- Outer wall of the corner joint between a console's swinging arm and its upright post. The joint is a hollow box and cables turn inside it.
- Datum: where the axes of the two tubes cross. x is outward along the arm, z is up.
- Both tubes are 70 x 70 x 3 steel. The arm ends at x −50 and the post begins at z 50.
- Two side plates close the box, with their inner faces 35 to each side of the axes.
- The floor is at z −47, and the joint must swing over it without touching.
- Reach along the arm at most 160, and up the post at most 180.
- Load: a 150 N sideways push at the screen's top, z 1450, in the plane of arm and post.
- Shop floor, kicks and trolleys.
- Yearly: 200.

The push gives 150 N × 1.45 m = 218 N m at the corner. The box's outer and inner walls take it as a pair of forces about 78 mm apart, so 2.8 kN each. On a section of 70 x 8 that is 5 MPa. Strength is no issue, and the 8 mm plate of S235 is there for kicks and for solid welds.

It cannot be much thicker, because the tube's underside is only 12 mm above the floor. With 8 mm under it, 4 mm remain.

The wall is one strip, laser-cut, bent once to a right angle and powder-coated after welding. One bend leaves no seam at the corner. The inside radius of 10 gives the cables a rounded wall to turn against. At 70 wide it fits between the side plates. It runs back to x −152 and up to z 177, so it overlaps the arm by 102 and the post by 127, with long weld seams along both side plates.

CAD program (CadQuery, mm):

```python
"""Elbow back. The origin lies on the floor, 47 below the brief's datum: z here is the brief's z plus 47."""

import cadquery as cq

TUBE = 70
ARM_LOW = 12
ELBOW_T, ELBOW_X, ELBOW_Z, ELBOW_R = 8, 152, 224, 10


def make_elbow_back():
    x, z = TUBE / 2, ARM_LOW  # the inside corner of the bend
    return (
        cq.Workplane("XZ", origin=(0, TUBE / 2, 0))
        .polyline([
            (-ELBOW_X, z - ELBOW_T),
            (x + ELBOW_T, z - ELBOW_T),
            (x + ELBOW_T, ELBOW_Z),
            (x, ELBOW_Z),
            (x, z),
            (-ELBOW_X, z),
        ])
        .close()
        .extrude(TUBE)
        .edges(cq.selectors.NearestToPointSelector((x, 0, z)))
        .fillet(ELBOW_R)
        .edges(cq.selectors.NearestToPointSelector((x + ELBOW_T, 0, z - ELBOW_T)))
        .fillet(ELBOW_R + ELBOW_T)
    )


result = make_elbow_back()
```
